- Job: the inner side wall of a safety cabinet's work chamber, with an opening through which colleagues watch the work. Each cabinet has one on the left and one on the right; 600 are needed a year.
- Positions: x forward from the cabinet's back, h up from the shell's lower edge. The front plane is at x 755 mm at h 0 and leans back 9°.
- It joins, airtight, the chamber's rear wall (front face at x 145), the front posts (inner face 1.5 mm behind the front plane), the filter deck (underside at h 798.5) and a floor at h 0.
- A glass pane is bonded to its outer face. The pane's edges lie at x 290, h 14, h 743 and 17 mm behind the front plane. Its weight stands on separate blocks.
- The work surface is at h 15, the chamber ceiling at h 735.
- The inside is wiped with 70% ethanol and fumigated.

Since the pane's weight stands on blocks, this wall mainly has to be tight, flat and open to view. A flat blank of 1.5 mm steel does that. It is laser-cut, welded in and powder-coated; with no bends, the same blank fits left and right.

The outline fills the space between its neighbours: 798.5 mm high, 608 mm deep at the foot and 482 mm at the top, with the front edge leaning 9°.

The opening lies 8 mm inside the pane's edge on every side, which leaves an 8 mm band for the bond. It therefore runs from h 22 to h 735. An onlooker sees the chamber from 7 mm above the work surface right up to the ceiling. It is 428 mm wide at the bottom and 315 mm at the top. Its corners have a radius of 8 mm.

The model, in build123d:

```python
"""Window frame."""

from math import cos, radians, tan
from build123d import *

SHEET = 1.5
LEAN, FRONT_X, WALL_X = 9, 755, 145
CEILING = 735
DECK = 800
WINDOW_X = 298
WINDOW_SILL = 22
WINDOW_POST = 25


def front(h, out=0):
    """The point of the sloped front at a height, or of a plane that far out of it."""
    return FRONT_X - h * tan(radians(LEAN)) + out / cos(radians(LEAN)), h


def flat(outline, t=SHEET, y=0, mode=Mode.ADD):
    """Adds a flat of sheet with an outline in x and z, centred on y."""
    with BuildSketch(Plane.XZ.offset(-y)) as face:
        Polygon(*outline, align=None)
    extrude(face.sketch, t / 2, both=True, mode=mode)


def window(grow):
    """The side window's outline, grown by a lap."""
    return [(WINDOW_X - grow, WINDOW_SILL - grow), front(WINDOW_SILL - grow, grow - WINDOW_POST), front(CEILING + grow, grow - WINDOW_POST), (WINDOW_X - grow, CEILING + grow)]


with BuildPart() as p:
    with BuildSketch(Plane.XZ) as face:
        Polygon(*window(0), align=None)
        fillet(face.vertices(), 8)
    flat([(WALL_X, 0), front(0, -SHEET), front(DECK - SHEET, -SHEET), (WALL_X, DECK - SHEET)])
    extrude(face.sketch, SHEET, both=True, mode=Mode.SUBTRACT)

result = p.part
```
